Left half of a toy's gearbox, 200,000 a year. Datum: floor under the drive shaft; x forward, y left, z up. Halves meet at y 0.

- Shaft: 2 mm, upright at x 0; 1.6 mm above z 36, ends z 41.2.
- Idler pin: 2 x 10, x -10, from z 23.7. Crank pin: 2 x 8, z 45, from x -8.85.
- Gears: x -19 to 12, z 25.3 to 39.3, y to 10; crank wheel 17.2 across.
- Motor: 25 x 20.1 x 15.1, front x 13.5, axis z 35.85, boss 6.1.
- Slider: x -7.3 to -4.9, y to 10 (its head, above z 53.6, to 11), upward from z 31.8; rear key 5.8 wide, reaching z 57.5.
- Right half: 4 mm spigots, 1 long, at x/z -22.5/30 and 26.5/47.6, for 2.2 x 8 screws.
- Posts, y 14.6: x/z 0/25, -20.3/25, 24/34; 2.2 mm screws.
- Skirt holes below: 7.2 at x 0, 4.3 at x -10.
- A folded wing's lever moves 3.9 mm outward at x -6.6, y 17.3, z 49 to 52; return it with 0.5 N.

The split passes through every axis, so each bearing and pin bed is a half-round that opens toward the mould's pull. ABS is stiff enough at 1.3 mm walls, and it bends far enough for the spring leaf.

The shaft runs in 2.1 and 1.7 mm bores. The idler and crank pins stand still in 2.02 mm beds, which are shut at both ends in this half and so trap them. The motor lies in a pocket shaped to its flats.

Sockets of 4.15 mm take the spigots and line up the halves. The screw heads sit 2.5 mm from the split, so 6.5 mm of thread enters the other half, its spigot included. Three ears, 1.5 mm thick, have open slots for the post screws. Half-bosses under the floor, 7.1 and 4.2 mm across, enter the skirt and set its place.

The wing's return is a leaf moulded on: 26.4 mm long, 3 mm high, 1.1 mm thick. Bent 3.9 mm it strains 1.5 x 1.1 x 3.9 / 26.4² = 0.9% and pushes with about 0.5 N.

CAD program (build123d, mm):

```python
"""Left gear case."""

from math import radians, tan
from build123d import *

THIN = 1.2  # ribs and small mouldings
DRAFT = 0.75
SLOPE = tan(radians(DRAFT))
GAP = 0.1  # between mouldings that stand still
PLAY = 0.2  # between mouldings that move
PIN_D = 2  # every shaft and pin
BORE_GEAR = 2.1
CLEAR_D = 2.5
WELL_D = 4.8
LEAF_X, LEAF_Y, LEAF_Z, LEAF_T = (-6.6, 19.8), 17.3, (49.2, 52.2), 1.1  # the leaf on each gear case that pushes a folded wing back: tip and root, inner face
LEAF_POST = 1.8
WHEEL_D = 16
AXLE_Z = WHEEL_D / 2
SKIRT_Z = (4, 12, 24)
SKIRT_BORE = 7.2
MODULE = 0.5
PINION_TEETH = 10
WHEEL_TEETH = 30
IDLER_X = -MODULE * (PINION_TEETH + WHEEL_TEETH) / 2
CASE_HALF, CASE_WALL = 10.1, 1.3
CASE_Z = SKIRT_Z[2]
FLOOR_Z = CASE_Z + CASE_WALL
GEAR_TOP = 38.85
MOTOR_X, MOTOR_Z, CRANK_Z = 13.5, 35.85, 45
MOTOR_FLATS = 15.1
MOTOR_L = 25
MOTOR_BOSS_D = 6.1
MOTOR_TAB_Y = 6.6
MITRE_DEPTH = (2.7, 6.2, 8.25)  # from the apex to a mitre gear's front, shoulder and back
SHAFT_Z, SHAFT_L, SHAFT_TOP_D = AXLE_Z + MITRE_DEPTH[0], 30.5, 1.6  # its foot is flush with the mitre gear; the wing pinion sits on the step to its thinner top
IDLER_PIN, IDLER_PIN_Z, CRANK_PIN = 10, 23.7, 8
CASE_BOSS_Z, IDLER_BOSS_D = 22.6, 4.2  # two bosses under the case hold the shaft's lower bearing and the idler's pin, and set the skirt's place
CRANK_PIN_X = -4.85
SLIDER_X = (-7.3, -4.9)
SLIDER_FOOT_Z = 31.8
KEY_W, KEY_H, KEY_DEEP, KEY_TOP = 5.8, 3, 1.6, 52.5  # the key behind its head, which runs in the tower
CASE_TOP, TOWER_X, TOWER_HALF, TOWER_Z = 48.2, -10.6, 4.9, 57.8
CASE_OUTLINE = [(-23.5, 24), (13.4, 24), (13.4, 26.8), (33, 26.8), (33, 31.5), (40, 31.5), (40, 40.2), (33, 40.2), (33, 44.9),
                (LEAF_X[1] + LEAF_POST, 44.9), (LEAF_X[1] + LEAF_POST, LEAF_Z[1] + 0.3), (LEAF_X[1], LEAF_Z[1] + 0.3), (LEAF_X[1], 44.9), (12.1, 44.9), (12.1, 40.6), (2.2, 40.6),
                (2.2, SHAFT_Z + SHAFT_L), (-0.3, SHAFT_Z + SHAFT_L), (-0.3, CASE_TOP), (-7, CASE_TOP), (-7, TOWER_Z), (TOWER_X, TOWER_Z), (TOWER_X, CASE_TOP - 1), (-9.8, CASE_TOP - 2),
                (-9.8, 35.2), (-12.4, 35.2), (-12.4, 33.25), (-20.3, 33.25), (-20.3, 28), (-23.5, 28)]
GEAR_ROOM = [(-19, FLOOR_Z), (12.1, FLOOR_Z), (12.1, 39.3), (-1.75, 39.3), (-1.75, TOWER_Z + 1), (-7.55, TOWER_Z + 1), (-7.55, 31.95), (-19, 31.95)]
CASE_SCREWS, CASE_SEAT = [(-22.5, 30), (26.5, 47.6)], 2.5  # x and z, and the y of their heads
EAR_Y, EAR_T = 14.6, 1.5
SKIRT_EAR, SHELL_EARS = (0, 25), [(-20.3, 25), (24, 34)]  # x, z
ON_END = (Align.CENTER, Align.CENTER, Align.MIN)


def span(middle, size):
    return middle - size / 2, middle + size / 2


def grown(pair, by):
    return min(pair) - by, max(pair) + by


def block(us, vs, root, tip, mode=Mode.ADD, plane=Plane.XY, radius=0):
    """A rib or pocket square to the plane: it has these sizes at its tip and widens toward its root by the draft."""
    grow, wide, deep = 2 * abs(tip - root) * SLOPE, abs(us[1] - us[0]), abs(vs[1] - vs[0])
    base = Plane(plane.from_local_coords((sum(us) / 2, sum(vs) / 2, root)), plane.x_dir, plane.z_dir * (1 if tip > root else -1))
    with BuildPart(mode=Mode.PRIVATE) as rib:
        with BuildSketch(base):
            Rectangle(wide + grow, deep + grow)
        extrude(amount=abs(tip - root), taper=DRAFT)
        if radius:
            fillet(rib.edges().filter_by(lambda edge: abs((edge % 0).dot(base.z_dir)) > 0.9), radius)
    add(rib.part, mode=mode)


def post(at, d, root, tip, mode=Mode.ADD, plane=Plane.XY, draft=True):
    """A boss or hole square to the plane, d across at its tip."""
    with Locations(Plane(plane.from_local_coords((*at, root)), plane.x_dir, plane.z_dir * (1 if tip > root else -1))):
        if draft:
            Cone(d / 2 + abs(tip - root) * SLOPE, d / 2, abs(tip - root), align=ON_END, mode=mode)
        else:
            Cylinder(d / 2, abs(tip - root), align=ON_END, mode=mode)


def polygon(points, plane=Plane.XY):
    with BuildSketch(plane) as outline:
        with BuildLine():
            Polyline(*points, close=True)
        make_face()
    return outline.sketch


def u_slot(plane, at, d, reach, run, mode=Mode.ADD):
    """A round-bottomed slot in the plane that opens up (reach over 0) or down, drawn along the vector run."""
    way, reach = (1 if reach > 0 else -1), abs(reach)
    with BuildSketch(plane) as outline:
        with BuildLine():
            u, v = at
            ThreePointArc((u - d / 2, v), (u, v - way * d / 2), (u + d / 2, v))
            Polyline((u + d / 2, v), (u + d / 2 + 2 * reach * SLOPE, v + way * reach), (u - d / 2 - 2 * reach * SLOPE, v + way * reach), (u - d / 2, v))
        make_face()
    extrude(outline.sketch, Vector(run).length, dir=run, mode=mode)


def case_rooms(run_out):
    """The rooms for gears and motor in the right half, and the beds of the shafts."""
    with BuildPart() as rooms:
        extrude(polygon(GEAR_ROOM, Plane.XZ), CASE_HALF, taper=DRAFT)
        block((SLIDER_X[1] + 0.15, SLIDER_X[1] + THIN), (SLIDER_FOOT_Z, CASE_TOP - 0.5), CASE_HALF + 0.5, CASE_HALF - 1.2, Mode.SUBTRACT, Plane.XZ)  # guides the slider's leg
        block((SLIDER_X[0] - KEY_DEEP - 0.3, SLIDER_X[0]), (KEY_TOP - KEY_H - 0.4, TOWER_Z + 1), 0, KEY_W / 2 + GAP, plane=Plane.XZ)  # and its key
        block(span(MOTOR_X + MOTOR_L / 2, MOTOR_L + GAP), span(MOTOR_Z, MOTOR_FLATS + 0.05), 0, CASE_HALF, plane=Plane.XZ)
        block(span(MOTOR_X + MOTOR_L + 1, 4), span(MOTOR_Z, MOTOR_FLATS - 2), 0, MOTOR_TAB_Y + 1.2, plane=Plane.XZ)
        post((0, 0), BORE_GEAR, CASE_BOSS_Z - 1, FLOOR_Z + 1, draft=False)  # the shaft's collar rides on the floor round this bearing
        post((0, 0), SHAFT_TOP_D + BORE_GEAR - PIN_D, GEAR_TOP - 1, SHAFT_Z + SHAFT_L + PLAY, draft=False)  # open, so that an anvil backs the shaft when the mitre gear goes on
        post((IDLER_X, 0), PIN_D + 0.02, IDLER_PIN_Z - GAP / 2 - run_out, IDLER_PIN_Z + IDLER_PIN + GAP / 2, draft=False)
        post((0, CRANK_Z), PIN_D + 0.02, *span(CRANK_PIN_X + run_out / 2, CRANK_PIN + GAP + run_out), plane=Plane.YZ, draft=False)
        post((0, MOTOR_Z), MOTOR_BOSS_D + GAP, MOTOR_X - 3, MOTOR_X + 1, plane=Plane.YZ, draft=False)
    return rooms.part


def case_half(run_out):
    """The right half, as far as the two are alike."""
    outer = CASE_HALF + CASE_WALL
    with BuildPart() as case:
        extrude(polygon(CASE_OUTLINE, Plane.XZ), outer, taper=DRAFT)
        block((TOWER_X - 1, SLIDER_X[1]), (CASE_TOP + PLAY, TOWER_Z + 1), outer + 1, TOWER_HALF, Mode.SUBTRACT, Plane.XZ)  # the levers pass beside the tower
        for x, d in ((0, SKIRT_BORE - GAP), (IDLER_X, IDLER_BOSS_D)):
            section = [(x, CASE_BOSS_Z), (x + d / 2 - 0.4, CASE_BOSS_Z), (x + d / 2, CASE_BOSS_Z + 0.4), (x + d / 2, FLOOR_Z - 0.5), (x, FLOOR_Z - 0.5)]
            revolve(polygon(section, Plane.XZ), Axis((x, 0, 0), (0, 0, -1)), 180)
        block((LEAF_X[1] + 0.25, LEAF_X[1] + LEAF_POST - 0.25), LEAF_Z, outer - 1, LEAF_Y + LEAF_T, plane=Plane.XZ)
        block((LEAF_X[0], LEAF_X[1] + 1), grown(LEAF_Z, -0.05), LEAF_Y, LEAF_Y + LEAF_T, plane=Plane.XZ)
        for at in CASE_SCREWS:
            post(at, WELL_D + 2, 0, outer, plane=Plane.XZ)
        for x, z in (SKIRT_EAR, *SHELL_EARS):
            block(span(x, 5.6), (z + 0.04, z + EAR_T - 0.04), CASE_HALF, EAR_Y + 3, plane=Plane.XZ)
            u_slot(Plane.XY.offset(z - 0.3), (x, -EAR_Y), CLEAR_D, -4, (0, 0, EAR_T + 0.6), Mode.SUBTRACT)
        add(case_rooms(run_out), mode=Mode.SUBTRACT)
    return case.part


with BuildPart() as case:
    add(case_half(0).mirror(Plane.XZ))
    for at in CASE_SCREWS:
        post(at, 4.15, 0.5, -1.05, Mode.SUBTRACT, Plane.XZ)
        post(at, CLEAR_D, 0, -CASE_SEAT - 1, Mode.SUBTRACT, Plane.XZ, draft=False)
        post(at, WELL_D - 0.3, -CASE_HALF - 2, -CASE_SEAT, Mode.SUBTRACT, Plane.XZ)

result = case.part
```
